- Within a prosthetic little finger, a crank at the middle joint must turn the fingertip. This part connects them.
- Pins: 1.45 mm steel, parallel, 16.2 mm apart.
- Each end runs in a slot 1.2 mm wide. At the crank, the slot's floor is 1.4 mm from the pin's centre.
- Load: 5 N on the fingertip, 15.2 mm from its joint, against an arm of 3.3 mm. That is a pull of 23 N.
- Motion: both ends turn back and forth at every curl, 2,000 times a day, with only occasional oil.
- There is no room for separate bushes.
- 100 a year.

With no room for bushes, the link has to be its own bearing. Phosphor bronze runs well on steel pins, so plain 1.5 mm holes will do, with 0.05 mm of play.

It is a flat bar 1 mm thick, which leaves 0.1 mm on each side in the slots. The eyes have a 1.3 mm radius and clear the crank's slot floor by 0.1 mm. Between them the bar narrows to 1.4 mm.

The eyes are the weakest section: two walls of 0.55 mm leave 1.1 mm², so 23 N gives 21 MPa. Bearing pressure on the pin is 23 / (1.45 × 1) = 16 MPa. Strength is ample and wear decides the life, which has to be tested.

The centre distance sets the fingertip's angle, so both eyes are drilled in one jig after the laser has cut the outline.

The model, in OpenSCAD:

```openscad
// Long tip link.

$fn = 96;

PIN_HOLE = 1.5;
MIDDLE_LONG = 22;
LEAN = 4.5;  // the pivots of a pair, along and above each other
SPREAD = 5.5;
KNUCKLE = [0, 2.5];
AXLE = [LEAN, KNUCKLE[1] - SPREAD];
LINK_T = 1;
PIN_EYE = 1.3;
TIP_LINK_H = 1.4;
CRANK_R = 3.2;
CRANK_ANGLE = 10;
CRANK_PIN = AXLE + CRANK_R * [cos(CRANK_ANGLE), sin(CRANK_ANGLE)];
HEAD_ARM = 3.9;
HEAD_ANGLE = -62;
HEAD_PIN = HEAD_ARM * [cos(HEAD_ANGLE), sin(HEAD_ANGLE)];

// From the crank's pin to the pivot head's.
function link_span(middle) = [middle, 0] + HEAD_PIN - CRANK_PIN;

module link(span) {
    linear_extrude(LINK_T, center = true)
        difference() {
            union() {
                translate([0, -TIP_LINK_H / 2])
                    square([span, TIP_LINK_H]);
                for (x = [0, span])
                    translate([x, 0])
                        circle(PIN_EYE);
            }
            for (x = [0, span])
                translate([x, 0])
                    circle(PIN_HOLE / 2);
        }
}

link(norm(link_span(MIDDLE_LONG)));
```
